The travelling gantry of a laser cutter has a sheet metal housing at each end. This part is the outer side wall of the near one; 100 a year.

Datum: the gantry's centreline, and the housing's lower edge. A hood of 1.9 mm sheet forms the top, with its outer face at 322 mm, and the back, with its outer face 165 mm behind the centreline. They join in a bend of 3 mm inside radius. The nose in front is creased: 166 mm forward under the top, 223 forward at height 108, 158 forward at the bottom. A separate front sheet covers the nose, but its edge stops 30 mm short of the housing's outer face.

The wall is joined permanently to hood and front, and carries no equipment. The gantry accelerates at 8 m/s², and operators touch and lean on this wall. Dust and some spatter land on it.

It needs to close the side, complete the nose and stay stiff without a frame. It is 1.9 mm DC01, like the hood, so the two weld easily and can be powder coated together.

The face follows the inside of the hood at top and back. Its upper rear corner is cut off by 3 mm to clear the hood's bend. Along the two nose edges and the bottom I fold 30 mm flanges inward. The front two are as wide as the strip that the front sheet leaves open, so the weld lies on a flat face and the outer corner is a clean bend. Where two flanges meet, they run on past the ends of their bend lines to a mitre. Square ends, level with the ends of the bend lines, wouldn't complete the nose: they leave an open slot across the strip at the crease, 2.3 mm wide inside and 3.8 outside, and another at the nose's foot, 3.0 inside and 4.8 outside. The mitres leave a seam of 1 mm at each place. Before coating, both seams are welded shut and ground flush with the front sheet. The model bevels the mitred ends; a laser cuts them square to the sheet, so the real seams are 1 mm wide inside and open to 2.5 mm outside at the crease and 2.9 mm at the foot, which the weld fills.

The bottom flange stiffens the free edge and gives hands a rounded bend there. Top and back have no flanges, since the hood supports them. There are no holes, because nothing is screwed to it.

The model, in CadQuery:

```python
"""Near housing side."""

import math
import cadquery as cq

SKIN = 1.9
BEND_RADIUS = 3
FLANGE_ENDS = {0: (1.5, -3), 1: (-3, -3), 2: (-3, 0)}  # clear of the hood at the top; run on where two flanges meet, to be cut at the mitre
SEAM = 1  # between two flanges that meet; welded shut and ground flush before coating
HOUSING_HEIGHT = 322
HOUSING_REAR = -165
NOSE = [(166, HOUSING_HEIGHT - SKIN), (223, 108), (158, 0)]
NOSE_IN = 30


def shrunk(outline, amounts):
    """A polygon whose edges have each moved inward by their amount."""
    points = [cq.Vector(*p) for p in outline]
    ways = [(b - a).normalized() for a, b in zip(points, points[1:] + points[:1])]
    hand = math.copysign(1, sum(a.cross(b).z for a, b in zip(points, points[1:] + points[:1])))
    moved = [p + (ways[k] * amounts[k - 1] - ways[k - 1] * amounts[k]) * (hand / ways[k - 1].cross(ways[k]).z) for k, p in enumerate(points)]
    return [(p.x, p.y) for p in moved]


rear, top = HOUSING_REAR + SKIN, NOSE[0][1]
outline = [*NOSE, (rear, 0), (rear, top - BEND_RADIUS), (rear + BEND_RADIUS, top)]

outer = BEND_RADIUS + SKIN
base = shrunk(outline, [outer if k in FLANGE_ENDS else 0 for k in range(len(outline))])
side = cq.Workplane("XZ").polyline(base).close().extrude(-SKIN)

corners = [cq.Vector(x, 0, z) for x, z in base]
ways = [(b - a).normalized() for a, b in zip(corners, corners[1:] + corners[:1])]
up = cq.Vector(0, 1, 0)
diagonal = math.sqrt(0.5)

for k, short in FLANGE_ENDS.items():
    along = ways[k]
    a, b = corners[k] + along * short[0], corners[k + 1] - along * short[1]
    flange = (
        cq.Workplane(cq.Plane(origin=b, xDir=along.cross(up), normal=along * -1))
        .moveTo(0, 0)
        .threePointArc((outer * diagonal, outer - outer * diagonal), (outer, outer))
        .lineTo(outer, NOSE_IN)
        .lineTo(BEND_RADIUS, NOSE_IN)
        .lineTo(BEND_RADIUS, outer)
        .threePointArc((BEND_RADIUS * diagonal, outer - BEND_RADIUS * diagonal), (0, SKIN))
        .close()
        .extrude((b - a).Length)
    )
    for end, other, way in ((k, k - 1, 1), (k + 1, k + 1, -1)):
        if other in FLANGE_ENDS:  # cut at the mitre
            mitre = cq.Plane(origin=corners[end], xDir=up, normal=(along + ways[other]) * way)
            flange = flange.cut(cq.Workplane(mitre).workplane(offset=SEAM / 2).rect(100, 100).extrude(-20))
    side = side.union(flange)

result = side
```
